This closes a small gearbox and carries its motor. Heights are from the gear plate's top face, positions from the output shaft's axis.

- Plate: x -25 to 56, y -44 to 30, corners 8, with a 0.6 mm locating rim set 2.2 in from the edge. 2.9 mm thread-forming screws come up at x -17 and 48, y -36 and 22.
- Gear pins, 3 mm: at (23.7, 8.6) and (36.4, -8.9), tops at 13.2; their gears reach 10.8. In a jam the first pin sees up to 75 N, shared by its two ends.
- Output gear: its 13 mm hub passes out to a cam that turns at height 15.5, 30 mm in radius. Until the shaft goes in, the hub must stay within 0.3 mm of the axis.
- Motor: on top at (37.4, -27.8), face at 14.5, 10 mm boss, two M2.5 holes 16 apart on a line 3° from x.

Indoor use, greased gears, 20,000 a year.

The cover has to hold the upper pin ends and the motor in line with the plate, so one moulding does both. ABS is strong enough: even two thirds of 75 N on a 3 mm pin held over 1.5 mm is about 11 MPa.

It is an open box with 2 mm walls and a 2.5 mm roof. The roof's top lies at 14.5, where the motor needs its face, and that leaves 1 mm under the cam. Two 7 mm bosses hang from the roof to 0.2 mm above the gears. They keep the gears down and take the pins in 3.1 mm holes with lead-ins, so the cover finds both pins as it is lowered.

The hole round the output hub is 13.6 mm, which gives the 0.3 mm of float and runs clear once the shaft has centred the gear. Four blind bosses take the screws from below. The motor's own screws go in from inside before the cover is fitted.

The part in FreeCAD (millimetres):

```python
"""Gear cover, drawn at its place in the machine: the output shaft's axis is at x 60, y 0, and the gear plate's top face at z 157.5."""

import math

import FreeCAD as App
import Part
from FreeCAD import Vector

WALL = 2.5
THIN = 2
DRAFT, SLIGHT = 1, 0.6  # degrees, on walls and on ribs and bores
PLAY = 0.2
GAP = 0.3
LEAD_IN = 0.4
PILOT = {2.2: 1.8, 2.9: 2.4, 3.5: 2.9}
CLEAR = {2.2: 2.5, 2.5: 2.9, 2.9: 3.3, 3: 3.4, 3.5: 3.9, 4: 4.5, 6: 6.4}
BOSS = {2.2: 5.2, 2.9: 6.4, 3.5: 7.4}


def polar(r, angle, about=(0, 0)):
    a = math.radians(angle)
    return about[0] + r * math.cos(a), about[1] + r * math.sin(a)


def inset(area, by):
    x0, x1, y0, y1 = area
    return x0 + by, x1 - by, y0 + by, y1 - by


def grid(xs, ys):
    return [(x, y) for x in xs for y in ys]


def lean(depth, draft=SLIGHT):
    return abs(depth) * math.tan(math.radians(draft))


CHASSIS_T = 2
CHASSIS_Z = 153
FLOOR_Z = CHASSIS_Z + CHASSIS_T
FEED_AT = (60, 0)
MODULE = 0.7
PINION_N = 12
MAIN_N, SECOND_N, FIRST_N = 60, 50, 42
TRAIN_ANGLES = (20, -54, -87)  # from each gear's axis to the next
SECOND_AT = polar(MODULE * (MAIN_N + PINION_N) / 2, TRAIN_ANGLES[0], FEED_AT)
FIRST_AT = polar(MODULE * (SECOND_N + PINION_N) / 2, TRAIN_ANGLES[1], SECOND_AT)
MOTOR_AT = polar(MODULE * (FIRST_N + PINION_N) / 2, TRAIN_ANGLES[2], FIRST_AT)
GEAR_PINS = [FIRST_AT, SECOND_AT]
CASE, CASE_R, CASE_Z = (35, 116, -44, 30), 8, 172
CASE_SCREWS = grid([43, 108], [-36, 22])
CASE_FLOOR_Z = FLOOR_Z + WALL
GEAR_Z = 158.2
GEAR_H = 10.1
GEAR_PIN = 3
GEAR_HUB = 13
PIN_BOSS = 7
GEAR_PIN_Z, GEAR_PIN_L = 152.7, 18
CAN_BOSS = 10
CAN_PITCH = 16


def rectangle(area, r, z):
    """Outline of a rectangle with rounded corners at level z."""
    x0, x1, y0, y1 = area
    up = Vector(0, 0, 1)
    return Part.Wire([
        Part.makeLine(Vector(x0 + r, y0, z), Vector(x1 - r, y0, z)),
        Part.makeCircle(r, Vector(x1 - r, y0 + r, z), up, 270, 360),
        Part.makeLine(Vector(x1, y0 + r, z), Vector(x1, y1 - r, z)),
        Part.makeCircle(r, Vector(x1 - r, y1 - r, z), up, 0, 90),
        Part.makeLine(Vector(x1 - r, y1, z), Vector(x0 + r, y1, z)),
        Part.makeCircle(r, Vector(x0 + r, y1 - r, z), up, 90, 180),
        Part.makeLine(Vector(x0, y1 - r, z), Vector(x0, y0 + r, z)),
        Part.makeCircle(r, Vector(x0 + r, y0 + r, z), up, 180, 270),
    ])


def block(area, z0, z1, r, draft=DRAFT):
    """A rounded block that narrows toward z1 by the draft."""
    by = lean(z1 - z0, draft)
    return Part.makeLoft([rectangle(area, r, z0), rectangle(inset(area, by), r - by, z1)], True, True)


def boss(places, d, z0, z1, draft=SLIGHT):
    """Round bosses of diameter d at z0, which narrow toward z1."""
    way = Vector(0, 0, 1 if z1 > z0 else -1)
    h = abs(z1 - z0)
    if draft:
        return [Part.makeCone(d / 2, d / 2 - lean(h, draft), h, Vector(x, y, z0), way) for x, y in places]
    return [Part.makeCylinder(d / 2, h, Vector(x, y, z0), way) for x, y in places]


def bore(places, d, z0, z1, draft=0):
    return boss(places, d, z0, z1, draft)


def seat(places, d, z0, z1, draft=0, lead=LEAD_IN):
    """Bores with a lead-in at z0."""
    return bore(places, d, z0, z1, draft) + bore(
        places, d + 2 * lead, z0, z0 + (lead if z1 > z0 else -lead), 45
    )


def pilot(places, screw, z0, z1):
    """Cored holes for thread-forming screws that enter at z0."""
    return seat(places, PILOT[screw], z0, z1, SLIGHT)


MOTOR_TURN = TRAIN_ANGLES[2] + 90
MOTOR_SCREWS = [polar(CAN_PITCH / 2, MOTOR_TURN + a, MOTOR_AT) for a in (0, 180)]

under, hub_top = CASE_Z - WALL, GEAR_Z + GEAR_H + PLAY
cover = block(CASE, CASE_FLOOR_Z, CASE_Z, CASE_R)
top_edges = [e for e in cover.Edges if e.CenterOfMass.z > CASE_Z - 0.01]
cover = cover.makeFillet(1.5, top_edges)
cover = cover.cut(block(inset(CASE, THIN), CASE_FLOOR_Z, under, CASE_R - THIN))

bosses = boss(CASE_SCREWS, BOSS[2.9], under, CASE_FLOOR_Z)
bosses += boss(GEAR_PINS, PIN_BOSS, under, hub_top)
cover = cover.multiFuse(bosses).removeSplitter()

holes = pilot(CASE_SCREWS, 2.9, CASE_FLOOR_Z, under)
holes += seat(GEAR_PINS, GEAR_PIN + 0.1, hub_top, GEAR_PIN_Z + GEAR_PIN_L + GAP)
holes += seat([FEED_AT], GEAR_HUB + 2 * GAP, under, CASE_Z)  # keeps the output gear near its axis until the shaft goes in; on the shaft it runs clear
holes += bore([MOTOR_AT], CAN_BOSS + PLAY, under, CASE_Z)
holes += bore(MOTOR_SCREWS, CLEAR[2.5], under, CASE_Z)
for hole in holes:
    cover = cover.cut(hole)

result = cover.removeSplitter()
Part.show(result)
```
